A 30 kg X-ray generator hangs on a vertical steel slider, 98 mm wide and 8 mm thick, that is set by hand over 120 mm and then locked. Design the guide for its right edge. Distances are from the face of the carrying plate and from the slider's centre line. The slider's back lies 5 mm off the plate; between them is a 4 mm backing sheet that reaches 38.5 mm out and mustn't be pressed on. The carrying plate ends 68 mm out above a height of 377 mm, is wider below, and has M6 threads at 59 mm, at heights of 224, 292, 360 and 428 mm; its top is at 442 mm. In the highest position the slider's lower edge stands at 372 mm. The guide must also lock the slider, with hand tools, in damp and dust. 24 a year.

Locking forces are far larger than the load, so the section should contain them. I make the rail a C: a 5 mm foot behind the slider, a 5.6 mm lip in front, and an 8.4 mm slot that leaves 0.4 mm of play. Clamp screws in the lip squeeze the slider onto the foot, so none of their force reaches the M6 screws or the backing sheet.

Five M5 clamp screws stand 27.5 mm apart from 428 mm downward. In the highest position at least two still bear. At 2 N m each gives about 2 kN, 4.4 mm from the slot's root. In the lip this spreads over only about 14 mm of length: 120 MPa. The steel slider spreads it over 27.5 mm of the foot: 77 MPa. 6061-T6 yields at about 275 MPa, so it stands both.

The rail is 29 mm wide, 19 mm deep and 230 mm long. It is milled, since 24 a year wouldn't repay an extrusion die, then anodised against damp.

CAD program (build123d, mm):

```python
"""Right rail, lying on its back: x runs out from the slider's centre line, y is the height, and z the distance from the carrying plate."""

from build123d import *

CLEAR = {3: 3.4, 4: 4.5, 5: 5.5, 6: 6.6, 8: 9, 10: 11}  # ISO 273 medium
NECK_W = 136
NECK_TOP = 442
SLIDER_T = 8
SLIDER_W = 98
SLIDE_PLAY = 0.4
RAIL_Z, RAIL_T, RAIL_INSIDE, RAIL_FOOT = 212, 19, 39, 5  # the slider lies on the rail's own foot, clear of the backing sheet
SLOT_X = SLIDER_W / 2 + SLIDE_PLAY
SLOT_W = SLIDER_T + SLIDE_PLAY
RAIL_SCREW_X, RAIL_SCREW_PITCH, RAIL_SCREW_Z = 59, 68, 224
RAIL_SCREWS_Z = [RAIL_SCREW_Z + k * RAIL_SCREW_PITCH for k in range(4)]
CLAMP_SCREW_X, CLAMP_SCREWS_Z = 45, [RAIL_SCREWS_Z[-1] - k * 27.5 for k in range(5)]


def outline(corners, plane=Plane.XY):
    """A face through corners (u, v); a third number rounds that corner, or bevels it if negative."""
    with BuildSketch(plane) as sketch:
        with BuildLine():
            Polyline(*[c[:2] for c in corners], close=True)
        make_face()
        for u, v, size in (c for c in corners if len(c) > 2 and c[2]):
            corner = sketch.vertices().sort_by_distance((u, v, 0))[0]
            fillet(corner, size) if size > 0 else chamfer(corner, -size)
    return sketch.sketch


def groove(outside, root, z0, z1, blend=0):
    """The corners of a square groove in a section."""
    return [(outside, z0), (root, z0, blend), (root, z1, blend), (outside, z1)]


def on(plane, points):
    return [Location(plane) * Pos(*p) for p in points]


DOWN = (Align.CENTER, Align.CENTER, Align.MAX)


def holes(plane, points, diameter, depth):
    with Locations(*on(plane, points)):
        Cylinder(diameter / 2, depth, align=DOWN, mode=Mode.SUBTRACT)


with BuildPart() as part:
    lip = RAIL_FOOT + SLOT_W
    profile = [(RAIL_INSIDE, 0), (NECK_W / 2, 0), (NECK_W / 2, RAIL_T, -1), (RAIL_INSIDE, RAIL_T, -1), *groove(RAIL_INSIDE, SLOT_X, lip, RAIL_FOOT)]
    extrude(outline(profile, Plane.XZ.offset(-RAIL_Z)), NECK_TOP - RAIL_Z, dir=(0, 1, 0))
    face = Plane.XY.offset(RAIL_T)
    holes(face, [(RAIL_SCREW_X, z) for z in RAIL_SCREWS_Z], CLEAR[6], RAIL_T)
    holes(face, [(CLAMP_SCREW_X, z) for z in CLAMP_SCREWS_Z], 5, RAIL_T - lip)

result = part.part
```
